Front half of a hand-held pipette's handle, 37 mm wide and 30 mm deep, wiped with 70% ethanol; 5,000 a year. In mm from the neck's axis (minus toward the finger hook) and the handle's foot, the back shell has screw holes at (-10.4, 14.4), (10.4, 14.4), (4.3, 85.4) and (-40, 93.6), the top cover 2.1 peg holes at (-33, 98.2) and (-4.8, 91.4), 11.5 from the seam, and the mode key a 2.4 stem at (-18.2, 97.4), 6.5 to 11.2 from the seam. It holds half of the motor frame's 20 x 21 x 2.5 flange, 6.5 up, against 50 N upward and 1 N m, and of the 3 ejector rod, 14.6 out; the board's front lies 7.5 from the seam, its aerial at (0.5, 72) needs 7.5 of air, and a USB-C plug 12.35 x 6.5 enters sideways 69.5 up, behind a soft cover 16.8 high, whose 1.6 tether enters 61.5 up and 4.1 from the seam. The frame's 18 collar leaves through the foot, and its 20 motor stands 26 to 43 up. The ejector's 4.8 spring rests 39.5 up, round the rod, and its 10.6 button, 12.9 out, comes down to 75.

This shell has to hold a motor frame and leave room for the radio. I mould it in PC-ABS, which lets radio through, with 2 mm walls and the parting at the seam; a slide forms the port's recess. Its resistance to ethanol is to be tested.

Ribs 0.1 mm above and below the flange at the seam take the push of fitting tips, and ribs 0.15 mm beside it take the torque. Draft closes the 0.1 mm gaps 8.2 mm in, so the ribs pinch the flange's front edge by 0.03 mm a side, which takes up its play. A plain wall would stand 13 mm from the seam, only 5.5 mm off the board, so a bulge 2.2 mm proud opens 7.8 mm over the aerial.

A tongue 0.9 mm thick enters the back shell and keeps the edges in line. Four bosses take screws from behind, so the front stays unbroken. Pegs that widen from 1.8 mm wedge in the top cover's holes as the shells close, which saves screws there. A channel guides the key's stem, and five pads 0.55 mm proud give grip.

Edges that slope at 45° would be undercut where they face the seam, since the skin itself is steep there: by up to 0.25 mm at the ends of the pads and of the beads under the port and at the foot. So these ends run out over 0.8 to 1.3 mm instead of 0.55 mm. That gives them 4 to 5° of draft. The crease round the finger's hollow, which is 0.25 mm proud, keeps its sides at 45°: the skin there leans less than 35° from the seam's plane, so they stand at less than 80° and have over 10° of draft.

The model, in build123d:

```python
"""Front shell."""

import functools
import math
from build123d import *

DRAFT = 0.7
SLOPE = math.tan(math.radians(DRAFT))
PILOT = 1.8
BOSS = 4.6
ROD_X = 14.6
ROD_D = 3
HANDLE_ROWS = [
    (-46.3, 112, -37, 112), (-46.3, 103, -37, 103), (-46.3, 96, -37, 98.5), (-46.2, 90, -37, 96.2), (-44.8, 84.2, -37, 95),
    (-40.8, 88.3, -36.3, 95.1), (-35, 91.5, -33.5, 95.6), (-28, 91.1, -27, 95.6), (-21.3, 87.2, -18, 92.5), (-17.6, 80.5, -9, 86),
    (-17.4, 72, -4.5, 74), (-17.2, 55, -3.5, 55), (-17, 30, -3, 30), (-16.6, 12, -3, 12), (-16.4, 5.5, -3, 6), (-15.6, 0.4, -2.7, 3.9),
    (-9, 0.4, -1.5, 3.9), (2, 0, 1.5, 3.5), (11, 0, 3.2, 3.5), (15.5, 0, 4.2, 3.5), (18.7, 0, 5, 3.5), (18.8, 3.2, 5, 5.5), (19.3, 12, 5.2, 12),
    (20.1, 30, 5.5, 30), (20.5, 48, 6, 48), (20.4, 70, 6, 70), (20.4, 90, 6, 90), (20.4, 112, 6, 112)]
COVER_SEAM = [(-50, 97.3), (-37, 99.9), (-25, 100.2), (-16, 98.6), (-8, 95.8), (1, 91.5), (10, 87.1), (24, 80.8)]
HANDLE_Y, WALL, RELIEF = 15, 2, 0.55  # half depth
PADS, PAD_TOP, PAD_PITCH, PAD_H = 5, 52.6, 9.8, 6.8
BEADS = [((8.2, 59.2), (18.6, 59.2), 1.7), ((9.6, 61.5), (9.6, 82.8), 1.6), ((13, 5.6), (16.4, 5.6), 4)]  # under the port, beside the bulge, at the foot
SEAMS = [((-16.6, 75.8), (-9.3, 67)), ((-15.7, 12.5), (2.6, 12.5)), ((3.3, 12), (3.3, 1.5))]  # root of the hook, and round the heel
CREASES = [((-36.5, 93.6), (-28, 94.4), (-20.5, 92.3), (-14.2, 86), (-12.1, 77.5), (-11.5, 71.5)), ((5, 57.5), (8.2, 8))]  # round the finger's hollow, and along the pads
BULGE_X, BULGE_Z, BULGE_W, BULGE_H = 0.5, 73, 14.6, 27
PORT_Z, PORT_H, PORT_W = 68.7, 16.5, 8.7
PORT_SEAT, PORT_FLOOR = [(18.45, 0), (18.1, -4.5), (17.5, -PORT_W)], [(16.5, -10), (17.5, 0)]  # both faces (x, y) of the ledge behind the cover
USB_Z, PLUG_H = 69.5, 12.6  # room for the overmould of a USB-C plug, 12.35 x 6.5
TETHER_Y = -4.1
TETHER_Z = -7.2
TETHER_D = 1.6
HANDLE_SCREWS = [(-10.4, 14.4), (10.4, 14.4), (4.3, 85.4), (-40, 93.6)]
COVER_PEGS = [(-33, 98.2), (-4.8, 91.4)]
TAB_HOLE = 2.1
KEY_X = -18.2
KEY_STEM, KEY_FOOT, KEY_GUIDE_Z = 2.4, -11.2, 97.4  # the stem runs between both shells, and bottoms on its switch
COLLAR = 18
FLANGE_AT = 6.5
FLANGE_T = 2.5
FLANGE_W = 20
MOTOR_D = 20
MOTOR_RIB = 39.5


def slab(plane, points, start, end, taper=0):
    """A polygon on the plane, extruded between two offsets."""
    return extrude(plane.offset(start) * Face(Wire.make_polygon(points)), end - start, plane.z_dir, taper=taper, mode=Mode.PRIVATE)


def box(x0, x1, y0, y1, z0, z1):
    return Solid.make_box(x1 - x0, y1 - y0, z1 - z0, Plane((x0, y0, z0)))


def rib(x0, x1, z0, z1, depth=HANDLE_Y):
    """A rib that thickens from the seam toward the front wall."""
    grow = depth * SLOPE
    return Solid.make_loft([Wire.make_polygon([(x0 - g, y, z0 - g), (x1 + g, y, z0 - g), (x1 + g, y, z1 + g), (x0 - g, y, z1 + g)])
                            for y, g in ((0, 0), (-depth, grow))], ruled=True)


def post(x, z, d, y0, y1, draft=DRAFT):
    """A boss or hole along Y, d across at y0, that widens toward y1."""
    plane, length = Plane((x, y0, z), z_dir=(0, y1 - y0, 0)), abs(y1 - y0)
    if not draft:
        return Solid.make_cylinder(d / 2, length, plane)
    return Solid.make_cone(d / 2, d / 2 + length * math.tan(math.radians(draft)), length, plane)


def bore(x, y, d, z0, z1):
    return Solid.make_cylinder(d / 2, z1 - z0, Plane((x, y, z0)))


def pilot(x, z, mouth, end):
    return post(x, z, PILOT - 0.15, end, mouth)


def shrunk(points, wall):
    """An anticlockwise polygon, moved inward by wall."""
    corners = [Vector(p) for p in points]
    normals = [Vector(0, 0, 1).cross(b - a).normalized() for a, b in zip(corners, corners[1:] + corners[:1])]
    return [p + (m + n) * wall / (1 + m.dot(n)) for p, m, n in zip(corners, normals[-1:] + normals, normals)]


def contour(points, y, smooth=True):
    """The closed line at depth y that the points control, or that runs straight through them."""
    poles = [(p.X, y, p.Y) for p in points]
    if not smooth:
        return Wire.make_polygon(poles)
    knots = [0] * 3 + list(range(len(poles) - 2)) + [len(poles) - 3] * 3
    return Wire([Edge.make_bspline(poles, knots, 3), Edge.make_line(poles[-1], poles[0])])


def swelling(outline, flat, depth, smooth=True, both=False):
    """A body that swells from its outline at the seam to a flat side, depth in front of it."""
    wires = []
    for k in range(-6 * both, 7):
        t = abs(k) / 6
        inward, deep = (3 * (1 - t) ** 2 * t * a + 3 * (1 - t) * t ** 2 * b + t ** 3 for a, b in ((0.03, 0.3), (0.68, 0.98)))
        wires.append(contour([o + (f - o) * inward for o, f in zip(outline, flat)], -math.copysign(deep * depth, k), smooth))
    return Solid.make_loft(wires)


@functools.cache
def handle_body(wall=0):
    return swelling(shrunk([r[:2] for r in HANDLE_ROWS], wall), [Vector(r[2:]) for r in HANDLE_ROWS], HANDLE_Y - wall)


def beyond_seam(z, lift=0):
    """All that lies between the seam of the top cover and the height z."""
    wires = []
    for y in (-40, 0, 40):
        seam = Edge.make_spline([(x, y, h + lift + abs(y) * SLOPE) for x, h in COVER_SEAM])
        a, b = seam @ 0, seam @ 1
        wires.append(Wire([seam, *Wire.make_polygon([b, (b.X, y, z), (a.X, y, z), a], close=False).edges()]))
    return Solid.make_loft(wires, ruled=True)


def band(rows, outer, inner, y0, y1, smooth=True):
    """The band of a shell's wall between two depths under its skin, for the lap joint."""
    bands = [Solid.extrude(Face(contour(shrunk([r[:2] for r in rows], wall), y0, smooth)), (0, y1 - y0, 0)) for wall in (outer, inner)]
    return bands[0] - bands[1]


def lap(*sizes):
    return band(HANDLE_ROWS, *sizes) - box(-20, 22, -2, 2, -1, 3)


def handle_bores():
    """Seats for collar, frame, motor and ejector rod, half in each shell."""
    return [bore(0, 0, COLLAR + 0.2, -2, FLANGE_AT + 1), bore(0, 0, 16, FLANGE_AT + 1, 19), bore(0, 0, MOTOR_D + 0.3, 35, 42),
            bore(ROD_X, 0, ROD_D + 0.3, -2, 42)]


def tether_hole():
    return Solid.make_cylinder(TETHER_D / 2 + 0.1, 4, Plane((15.5, TETHER_Y, PORT_Z + TETHER_Z), z_dir=(1, 0, 0)))


def port():
    """The recess of the port cover, with the hole for its tether."""
    return slab(Plane.XY, [*PORT_SEAT, (60, -PORT_W), (60, 2), (PORT_SEAT[0][0], 2)], PORT_Z - PORT_H / 2, PORT_Z + PORT_H / 2) + tether_hole()


def port_ledge():
    return slab(Plane.XY, [*PORT_FLOOR, (19.2, 0), (18.8, -4.5), (17.7, -8.8), (16.9, -10)][::-1], PORT_Z - PORT_H / 2 - 1.2, PORT_Z + PORT_H / 2 + 1.2)


def plug_room():
    """Opens the ledge for the plug, and at its top corner for the ejector button."""
    top = PORT_Z + PORT_H / 2
    return Part() + [box(15, 18.7, 0.4 - PORT_W, 2, USB_Z - PLUG_H / 2, USB_Z + PLUG_H / 2), box(15, 18.3, -3.2, 2, USB_Z, top + 2), box(15, 19, 0, 2, top - PORT_H, top)]


def key_guide():
    """A channel on the front wall, round the key's stem."""
    half, floor, wall = KEY_STEM / 2 + 0.1, KEY_FOOT - 0.1, WALL - HANDLE_Y - 0.5
    side = [(half + 1.1, wall), (half + 1.05, -9), (half + 0.5, -9), (half + 0.02, -10), (half, floor)]
    return slab(Plane.XY, [(KEY_X + x, y) for x, y in side] + [(KEY_X - x, y) for x, y in side[::-1]], KEY_GUIDE_Z - 0.7, KEY_GUIDE_Z + 0.7)


def emboss(points, width, height):
    """A pad with sloping edges that follows the handle's skin through points (x, z); a negative height gives a groove."""
    path = Edge.make_spline([Vector(p) for p in points])
    last = min(3 * len(points), int(path.length / 1.1))  # on a short pad, closer sections would cross its sloping ends
    spots = path.positions([k / last for k in range(last + 1)])
    hits = [min(handle_body().find_intersection_points(Axis((p.X, 0, p.Y), (0, -1, 0))), key=lambda hit: hit[0].Y) for p in spots]
    wires, rise = [], abs(height)
    for k, (point, normal) in enumerate(hits):
        up = normal * math.copysign(1, height)
        across = up.cross(hits[min(k + 1, last)][0] - hits[max(k - 1, 0)][0]).normalized()
        ramp = across.cross(up) * ((k == 0) - (k == last))
        corners = []
        for drop, side in ((rise + 0.4, -1), (rise + 0.4, 1), (0, 1), (0, -1)):
            # Edges slope at 45°, or flatter where they would be undercut in the mould
            aside, along = (drop * max(1, 1.2 * inward.Y / up.Y) for inward in (across * -side, ramp))
            corners.append(point + up * (rise - drop) + across * side * (width / 2 - rise + aside) + ramp * (rise - along))
        wires.append(Wire.make_polygon(corners))
    return Solid.make_loft(wires)


def grip_pad(k):
    z = PAD_TOP - k * PAD_PITCH
    return emboss([(6.8 + 0.6 * k, z), (18.2 - 0.5 * k, z)], PAD_H, RELIEF)


@functools.cache
def handle_half():
    """What both handle shells share, drawn as the front one."""
    with BuildPart() as ribs:
        top, side = FLANGE_AT + FLANGE_T + 0.1, FLANGE_W / 2 + 0.15
        add([rib(-side - 1.2, side + 1.2, FLANGE_AT - 1.5, FLANGE_AT - 0.1), rib(-side - 1.2, side + 1.2, top, top + 1.6),
             rib(-side - 1.3, -side, FLANGE_AT - 1, top + 1), rib(side, side + 1.3, FLANGE_AT - 1, top + 1), rib(-20, 22, MOTOR_RIB - 1.3, MOTOR_RIB)])
        add([post(x, z, BOSS, 0, -HANDLE_Y) for x, z in HANDLE_SCREWS] + [post(x, z, TAB_HOLE - 0.3, -11.2, -HANDLE_Y, 5) for x, z in COVER_PEGS])
        x, z = HANDLE_SCREWS[-1]
        add(rib(x - 2.1, x + 2.1, z - 4, z))  # joins the hook's boss to the wall
        add(handle_body(WALL / 2), mode=Mode.INTERSECT)
    with BuildPart() as half:
        add(handle_body())
        add([grip_pad(k) for k in range(PADS - 1)] + [emboss(ends, width, RELIEF) for *ends, width in BEADS])
        add([emboss(crease, 0.8, 0.25) for crease in CREASES])
        for seam in SEAMS:
            add(emboss(seam, 1, -0.35), mode=Mode.SUBTRACT)
        add(handle_body(WALL), mode=Mode.SUBTRACT)
        add(ribs.part)
    return half.part


with BuildPart() as shell:
    add([handle_half(), grip_pad(PADS - 1)])  # behind, a screw takes the place of the lowest pad
    add(lap(1, WALL - 0.1, -0.2, 1.2))
    for mode, shorter, steps in ((Mode.ADD, 0, ((-0.6, -0.6, 3), (2.2, 4.6, 1.5))), (Mode.SUBTRACT, 2, ((-2.5, 4, 1.5), (0.3, 7, 1)))):  # bulge over the aerial
        for out, less, r in steps:
            with BuildSketch(Plane.XZ.offset(HANDLE_Y + out)), Locations((BULGE_X, BULGE_Z - shorter / 2)):
                RectangleRounded(BULGE_W - less, BULGE_H - less - shorter, r)
        loft(ruled=True, mode=mode)
    add([port_ledge(), key_guide()])
    add([pilot(x, z, 1, -10.5) for x, z in HANDLE_SCREWS], mode=Mode.SUBTRACT)
    add([*handle_bores(), port(), plug_room(), beyond_seam(120)], mode=Mode.SUBTRACT)

result = shell.part
```
